- Steadies the upper end of a fixed gear pin in the moulded nylon cover of a small servo.
- Datum: the cover's seat mouth, measured upward.
- Cover: a blind seat 3.46 mm across and 1.9 mm deep, in a 6 mm boss.
- Pin: hardened and ground, 1.5 mm, chamfered by 0.15 mm, reaching at least 1.55 mm into the seat. Its lower end is held elsewhere.
- A gear turns 0.25 mm below the mouth.
- The cover is lowered over two such pins at once, out of sight, and must come off again for service.
- Side load at stall: up to 150 N, reversing. The pin does not turn.
- Two per servo, 40,000 a year.

Bearing directly on nylon, the pin would press on it with roughly 150 / (1.5 x 1.4) = 71 MPa and work the hole loose as the load reverses. A metal sleeve of 3.5 mm brings the pressure on the nylon down to about 150 / (3.5 x 1.6) = 27 MPa.

Brass C360 is strong enough for the pin's pressure and turns quickly from bar, which matters for a part this plain.

The outside is knurled, which the program does not draw. Over the knurl it is 0.04 mm larger than the seat, and it stays in by its press. The length of 2.0 mm fills the seat and stands 0.1 mm proud, so a gear that rises meets brass and not nylon; 0.15 mm of play remains. The bore is 1.51 mm: a slip fit, so that the cover lifts off, with only 0.01 mm of play to add to the gear's own.

Two pins have to be found blind, so the lower mouth opens to 2.11 mm. The upper outside edge is bevelled to start the press.

CAD program (build123d, mm):

```python
"""Pin bush. The pin enters at z = 0, the lower end, which lies 0.1 below the mouth of the cover's seat; z runs upward.
The outside is knurled to BUSH_D over the crests; the knurl is not drawn."""

from build123d import *

LEAD_IN = 0.3
PIN_D = 1.5
PIN_BORE = PIN_D + 0.01  # slip fit in the cover's bushes
BUSH_D = 3.5
BUSH_LENGTH = 2.0


def half_section(*points):
    """A turned profile from (diameter, z) corners."""
    with BuildSketch(Plane.XZ) as section:
        with BuildLine():
            Polyline([(d / 2, z) for d, z in points], close=True)
        make_face()
    return section.sketch


bore = PIN_BORE
length = BUSH_LENGTH

with BuildPart() as sleeve:
    revolve(half_section((bore, LEAD_IN), (bore + 2 * LEAD_IN, 0), (BUSH_D, 0), (BUSH_D, length - LEAD_IN), (BUSH_D - LEAD_IN, length), (bore, length)), Axis.Z)

result = sleeve.part
```
